On the front of a scoring robot hangs a swinging horn that knocks big rubber balls off a goal. When a ball pushes it up, a pair of tails swings forward underneath and fends the ball off the robot. Design the tail.

- Datum: the upper bolt. In mm, x runs to the robot's rear and y up, with the horn at rest.
- Second bolt, also M5: (-22, -20).
- The horn's pivot: (-105, 114). The tip must reach about 315 mm from it, down and to the rear.
- Both tails sit between two horn plates 19.9 mm apart, with a spacer of at least 5 mm between them.
- Load: 50 N at the tip, in the tail's plane, and knocks from the side.
- Two a year.

Knocks come from any side, so the tail should bend and spring back. Polycarbonate does that, where aluminium would stay bent. I rout it from 6.35 mm sheet. Two tails then leave 7.2 mm for the spacer between them.

From the bolts the tail curves down and to the rear, with edges drawn on radii of 60 and 80 mm so that no notch starts a crack. It is 48 mm wide at the root and 32 mm at the tip, as the bending moment falls that way.

The bolts are 29.7 mm apart. A 50 N push at the tip, 158 mm away, puts up to about 300 N on each, which is 9 MPa on the edge of its hole. The weak spot is the lower bolt's hole: only 3.2 mm of plastic lies between it and the edge. The horn plate clamped against it supports it there.

The model, in CadQuery:

```python
"""Finger."""

import math
import cadquery as cq

PLATE = 6.35
CLEAR = {3: 3.4, 4: 4.5, 5: 5.5, 6: 6.6, 8: 8.5}  # clearance holes
FINGER_BOLTS = [(-129, 416), (-151, 396)]
FINGER = [(-170, 402, 8), (-104, 356, 60), (-72, 288, 5), (-42, 278, 5), (-56, 345, 80), (-140, 440, 10)]


def cornered(plane, corners):
    """A closed outline on the workplane through corners (x, y, radius)."""
    count, outline = len(corners), plane
    for k, (x, y, radius) in enumerate(corners):
        at = cq.Vector(x, y)
        back, ahead = ((cq.Vector(*corners[(k + step) % count][:2]) - at).normalized() for step in (-1, 1))
        half = math.acos(back.dot(ahead)) / 2
        middle = at + (back + ahead).normalized() * (radius / math.sin(half) - radius)
        start = at + back * (radius / math.tan(half))
        end = at + ahead * (radius / math.tan(half))
        outline = outline.lineTo(start.x, start.y) if k else outline.moveTo(start.x, start.y)
        outline = outline.threePointArc((middle.x, middle.y), (end.x, end.y))
    return outline.close()


datum = FINGER_BOLTS[0]

result = (
    cornered(cq.Workplane("XY", origin=(-datum[0], -datum[1], 0)), FINGER)
    .pushPoints(FINGER_BOLTS)
    .circle(CLEAR[5] / 2)
    .extrude(PLATE)
)
```
